Eight magnet sectors of alternate polarity form a ring, 51 mm outside and 8 mm inside, that lifts sheet steel with 530 N. This piece lies behind them and leads the field from each pole to its neighbours. Each sector has a cross-section of about 247 mm², with a field of about 1.3 T where it meets this piece. On its other side is a flat pocket, 51.2 mm in diameter, in an aluminium piston, whose depth can follow this piece's thickness. One M4 screw, with its 7 mm head inside the magnet ring, holds it there. Any error in thickness moves the magnets, and 0.1 mm costs 30 N. The air around it may be damp. Provide for 400 a year.

Thickness follows from the field. Half of each pole's flux crosses to either neighbour through a section 21.5 mm wide. At 4 mm thick that is 1.3 x 247 / (2 x 86) = 1.9 T, just below the saturation of mild steel. At 3 mm it would be 2.5 T, beyond saturation, and pull would be lost.

S235 is cheap and magnetically soft. The disc is turned from bar and not cut from plate, because its thickness sets the magnets' position. The faces are held to ±0.02 mm to each other. Zinc plating protects it from damp air.

The diameter is 51 mm, equal to the magnet ring, with 0.1 mm of clearance all round in the pocket. A 4.5 mm hole passes the M4 screw. The edge on the pocket side has a 0.5 mm chamfer, so the disc lies flat even if the pocket's corner isn't perfectly sharp.

The model, in OpenSCAD:

```openscad
// Backing disc.

$fn = 96;

M4_CLEAR = 4.5;
EDGE = 0.5;
MAGNET_D = 51;
BACKING_T = 4; // the disc carries the flux from pole to pole
eps = 0.01;

module disc() {
    difference() {
        union() {
            cylinder(d = MAGNET_D, h = BACKING_T - EDGE);
            translate([0, 0, BACKING_T - EDGE])
                cylinder(d1 = MAGNET_D, d2 = MAGNET_D - 2 * EDGE, h = EDGE);
        }
        translate([0, 0, -eps])
            cylinder(d = M4_CLEAR, h = BACKING_T + 2 * eps);
    }
}

disc();
```
